A removable camera tray under a small drone needs a cover, 40,000 a year. Origin: the drone's centre, nose to -x, z up.

The tray's rim lies at z = -12.3 against the flat belly, so the cover may not stand above it except in two belly holes at (-15, ±19.5). One is round, 2.5 mm; the other is 2.5 x 3.1 mm, longer across. Through them the cover locates the tray and takes side loads up to 3.9 N.

The tray's outer corners are (8, ±25), (-23, ±25) and (-42, ±15), with 0.9 mm walls and a lens nose 17 mm wide running forward to x = -61. Latch tabs 9 mm long at x = -15 flex inward by 0.7 mm.

The recorder board's top is at z = -16.5. Two 1.4 mm screws come up through it at (0, ±15.6), and its 3-pole socket, 3.2 mm along the drone and 5.5 mm across, rises with its plug at (-28, 0). The board rests on the tray at the screws and at (-30, ±10.5). Ribs across the tray at x = -39.5 and -24.5 rise to z = -13.25, except in the middle, where gaps of 8 and 26 mm let the lens ribbon and the board through. Hold down the board, and the lens head, whose tilted top rises from z = -14.25 at x = -56.4 to -13.35 at x = -53. Close the tray's slot above the memory card, in the wall at x = 8 and 11.8 mm wide at its foot, down to z = -15.1.

One PA6 moulding does the covering, clamping and locating. The plate is 0.8 mm thick and flush with the rim, with about 0.2 mm to the tray's walls. It is cut away beside the latch tabs, which leaves them 1.3 mm to flex, and has a hole for the plug.

Two screw posts and two plain posts reach down to the board and clamp it. The screws form their threads in 1.1 mm holes. A small rib stands just over the lens head, and a tongue 11.5 mm wide closes the slot above the card.

On top are two pins, 2.4 mm across and 1.8 mm high, with tapered tips that find the holes. If one pin takes all 3.9 N at 0.85 mm from its root, it bends at 3.9 x 0.85 / 1.36 = 2.4 MPa.

The tool parts at the plate's underside, so all posts and ribs lie in one half and no side core is needed. The gate is at the tip of the nose, where its stub touches nothing.

The model, in build123d:

```python
"""Camera lid."""

import math
from functools import cache
from build123d import *

DRAFT = 1
PAD_Z = -12.3
TRAY_PLAN = [(8, 25), (-23, 25), (-42, 15)]
NOSE_X = -50.5
CASE_WALL = 0.9
SNOUT_HALF = (8.5, 6)
CAMERA_Z = -17.3
CAMERA_T = 0.8
CAMERA_SCREW = (0, 15.6)
CAMERA_SOCKET_X = -28
CAMERA_POST = (-30, 10.5)
LENS_AT = (-58, 0, -17.8)
LENS_DOWN = 15
LENS_L = 2.5
HEAD_W = 6
HEAD_L = 3.5
CARD_W = 11
CARD_T = 0.8
CARD_Z = CAMERA_Z + CAMERA_T + 0.3
LID_T, LID_PLAY = 0.8, 0.15
TAB_X = -15
TAB_W = 9
TAB_BARB = 0.65
LID_PIN, LID_PIN_D, LID_PIN_H = (TAB_X, 19.5), 2.4, 1.8  # two pins take the tray's side loads
PILOT = 1.1
BOSS_D = 2.8
BLADE3 = (3, 1.25, 5.5, 3.2, 4.2, 5.7)
LEAD_IN = 0.3
LENS = Location(LENS_AT, (0, -LENS_DOWN, 0))  # +x runs back from the front of the lens
SLOPE = math.tan(math.radians(DRAFT))


def spot(place, *point):
    """A point of a placed piece."""
    return (place * Pos(*point)).position


def both(*points):
    """Each point and its twin on the other side."""
    return [(x, side * y) for x, y in points for side in ((1, -1) if y else (1,))]


def post(radius, z0, z1, slope=SLOPE):
    """A round boss, or the pin for a hole: of that radius at z0, and wider by the draft toward z1."""
    ends = [radius, radius + slope * abs(z1 - z0)][:: 1 if z1 > z0 else -1]
    plane = Plane.XY.offset(min(z0, z1))
    return Solid.make_cone(*ends, abs(z1 - z0), plane) if slope else Solid.make_cylinder(radius, abs(z1 - z0), plane)


def block(xs, ys, z0, z1, slope=SLOPE):
    """A rib or a pocket: of that size at z0, and wider by the draft toward z1."""
    (x0, x1), (y0, y1) = sorted(xs), sorted(ys)
    ends = [Wire.make_polygon([(x0 - g, y0 - g, z), (x1 + g, y0 - g, z), (x1 + g, y1 + g, z), (x0 - g, y1 + g, z)]) for z, g in ((z0, 0), (z1, slope * abs(z1 - z0)))]
    faces = [Face(end) for end in ends] + [Face(Wire.make_polygon([a @ 0, a @ 1, b @ 1, b @ 0])) for a, b in zip(ends[0].edges(), ends[1].edges())]
    return Solid(Shell(faces))


def about(middle, width):
    return middle - width / 2, middle + width / 2


def tray_plan(less=0, longer=0):
    """The outline of the camera tray, drawn in by so much."""
    corners = [(TRAY_PLAN[0][0] + longer, TRAY_PLAN[0][1]), *TRAY_PLAN[1:]]
    with BuildSketch() as plan:
        Polygon(*corners, *((x, -y) for x, y in corners[::-1]), align=None)
        if less:
            offset(amount=-less, kind=Kind.INTERSECTION)
    return plan.sketch


HEAD_X = spot(LENS, LENS_L + HEAD_L / 2, 0, 0).X  # the middle of the lens head


@cache
def make_camera_lid():
    under, board = PAD_Z - LID_T, CAMERA_Z + CAMERA_T
    with BuildPart() as lid:
        with BuildSketch(Plane.XY.offset(under)):
            add(tray_plan(CASE_WALL + LID_PLAY + 0.05))
            with Locations((NOSE_X + 2.5, 0)):
                RectangleRounded(22, 2 * (SNOUT_HALF[0] - CASE_WALL - 0.5), 1.5)
            with Locations((TRAY_PLAN[0][0] - 1, 0)):
                Rectangle(2, CARD_W + 0.5)
            with Locations(*both((TAB_X, TRAY_PLAN[0][1]))):
                Rectangle(TAB_W + 1, 2 * (CASE_WALL + 2 * TAB_BARB), mode=Mode.SUBTRACT)
            with Locations((CAMERA_SOCKET_X, 0)):
                RectangleRounded(BLADE3[3] + 1, BLADE3[2] + 1, 0.5, mode=Mode.SUBTRACT)
        extrude(amount=LID_T)
        add(block((TRAY_PLAN[0][0] - CASE_WALL, TRAY_PLAN[0][0]), about(0, CARD_W + 0.5), CARD_Z + CARD_T + 0.3, under, 0))  # closes the slot over the card
        add(block(about(HEAD_X - 1, CASE_WALL), about(0, HEAD_W - 2), spot(LENS, LENS_L + HEAD_L / 2 + 0.5, 0, HEAD_W / 2).Z + 0.05, under, 0))  # keeps the lens head down
        with Locations(*both(CAMERA_POST)):
            add(post(0.7, board, under))
        with Locations(*both(LID_PIN)):
            point = PAD_Z + LID_PIN_H
            add([post(LID_PIN_D / 2, point - 2 * LEAD_IN, PAD_Z, 0), post(LID_PIN_D / 2 - LEAD_IN, point, point - 2 * LEAD_IN, 0.5)])
        with Locations(*both(CAMERA_SCREW)):
            add(post(BOSS_D / 2 + 0.2, board, under))
            add([post(PILOT / 2, board, PAD_Z, 0), post(PILOT / 2, board + LEAD_IN, board, 0.6)], mode=Mode.SUBTRACT)
    return lid.part


result = make_camera_lid()
```
